- Passes heat between two Peltier modules and a stream of air in a tube shaker. It rides on the shaking platform, where each kilogram pulls with 37 N at full speed, so aim for 0.5 kg.
- Datum: centre of the top face; x runs with the air.
- Modules: 40 × 40 mm, at x ±28. They draw 108 W together, and when cooling they add the heat taken from the tubes.
- Plate above: 126 × 108 mm. Its M3 clamp screws come down at x 0 and ±54, y ±14, and reach up to 6.4 mm below the datum. Two 4 mm dowels at x 0, y ±28 reach 5 mm below.
- Carrier: flat, 28 mm below the datum, 134 mm wide in y. Plate, modules and sink are lowered on to it as one stack.
- Air: from a 100 mm wide duct, about 6 to 27 mm below the datum.
- An 80 °C cut-out, 15 × 6.5 mm, needs a flat place on the front.
- 1,500 a year.

Straight fins along the air stream have one constant section, so the sink is sawn from a 6063-T6 extrusion, 126 mm long. The top is then faced flat for the modules.

- **Fins:** 14, each 1.8 mm thick and 21 mm high, at 7 mm pitch. They give 14 × 2 × 21 × 126 = 74,000 mm² of surface.
- **Holes:** fins stand either side of y ±14 and ±28, so the holes for screws and dowels come out in the gaps.
- **Base:** 6 mm, which spreads the heat and holds the M3 threads.
- **Side walls:** 3 mm. They close the air passage, carry the load to the carrier and give the cut-out its flat place.
- **Feet:** 11 mm wide, beyond the plate's edge, so their M4 screws can be driven with the stack in place. The fins stop 1 mm short of the carrier.

The section is about 1,375 mm², so the mass is 1,375 × 126 × 2.7/1,000,000 = 0.47 kg, within the target.

CAD program (CadQuery, mm):

```python
"""Heat sink."""

import cadquery as cq

PLATE = (126, 108)
DOWELS = [(0, -28), (0, 28)]
DOWEL_D = 4
DOWEL_HOLE = DOWEL_D + 0.2
END_SCREWS, MIDDLE_SCREWS = [(x, y) for x in (-54, 54) for y in (-14, 14)], [(0, -14), (0, 14)]  # on both sides of each module
CLAMP_SCREWS = END_SCREWS + MIDDLE_SCREWS
SINK_H, SINK_BASE, SINK_WALL, SINK_FOOT, FIN_T, FIN_PITCH, FINS = 28, 6, 3, 11, 1.8, 7, 14
SINK_SCREWS = [(x, y) for x in (-48, 48) for y in (-59.5, 59.5)]
UP = (True, True, False)


def rod(d, z0, z1, at):
    """Cylinders between two heights."""
    return cq.Workplane("XY", origin=(0, 0, z0)).pushPoints(at).circle(d / 2).extrude(z1 - z0)


def bars(width, height, z, pitch, count):
    """Bars along the whole sink, side by side, standing on height z."""
    return (
        cq.Workplane("XY", origin=(0, 0, z))
        .rarray(1, pitch, 1, count)
        .box(PLATE[0], width, height, centered=UP)
    )


sink = (
    bars(PLATE[1], SINK_BASE, -SINK_BASE, 1, 1)
    .union(bars(FIN_T, SINK_H - 1, 1 - SINK_H, FIN_PITCH, FINS))
    .union(bars(SINK_WALL, SINK_H, -SINK_H, PLATE[1] - SINK_WALL, 2))
    .union(bars(SINK_FOOT, SINK_WALL, -SINK_H, PLATE[1] + SINK_FOOT, 2))
    .edges("|X")
    .filter(lambda e: e.Center().z < -1)
    .fillet(0.6)
    .cut(rod(3, -SINK_BASE, 0, CLAMP_SCREWS))
    .cut(rod(DOWEL_HOLE, -SINK_BASE, 0, DOWELS))
    .cut(rod(4.5, -SINK_H, 0, SINK_SCREWS))
)

result = sink
```
